A 50 mm wide square tube crosses a roller table and carries an upright guide spindle over one side rail. This part fastens the tube to that rail. Take the spindle's axis as datum: it stands on the rail's centre line. The rail's top is 44 mm wide with a 12 mm slot along its middle, in which a tapped bar offers two M10 threads, 40 mm to each side of the datum along the rail. The screws have 20 mm washers. A bearing housing begins 60 mm along the rail. Stock pushes the spindle outward with 500 N, up to 321 mm above the rail. Make 450 a year, for a wet and dirty place.

The screws must pass beside the tube, so the foot is a flat plate wider than the tube, welded under it. It is S235, 110 mm along the rail, 60 mm across and 8 mm thick.

Its 11 mm holes are 80 mm apart. Each washer's edge is then 30 mm from the axis and the tube's side 25 mm, which leaves 5 mm for the weld. The plate ends 55 mm from the axis, 5 mm short of the bearing housing.

Across the rail the holes are 8 mm off centre. The outer edge is then flush with the rail, 22 mm out, and the inner edge runs 38 mm in under the tube. That gives 60 mm of seam on each side instead of 44 mm, to pass the spindle's moment from the tube into the rail.

It is laser-cut, tumbled and powder coated with the welded carrier.

CAD program (FreeCAD, mm):

```python
"""Carrier foot. Origin in the middle of its underside, 8 mm inward of the spindle's axis; +x points inward, y along the rail."""

import FreeCAD as App
import Part
from FreeCAD import Vector

PLATE = 8
M10_CLEAR = 11
PLATE_R = 4
CARRIER_FOOT_W, CARRIER_FOOT_L, CARRIER_FOOT_IN, CARRIER_PITCH = 60, 110, 8, 80


def pair(pitch, x=0):
    return [(x, -pitch / 2), (x, pitch / 2)]


width = CARRIER_FOOT_W
length = CARRIER_FOOT_L
thickness = PLATE
corner = PLATE_R
hole = M10_CLEAR
places = pair(CARRIER_PITCH, -CARRIER_FOOT_IN)

plate = Part.makeBox(width, length, thickness, Vector(-width / 2, -length / 2, 0))
upright = [e for e in plate.Edges if e.BoundBox.ZLength > thickness / 2]
plate = plate.makeFillet(corner, upright)

holes = [Part.makeCylinder(hole / 2, thickness + 2, Vector(x, y, -1)) for x, y in places]
result = plate.cut(holes)
Part.show(result)
```
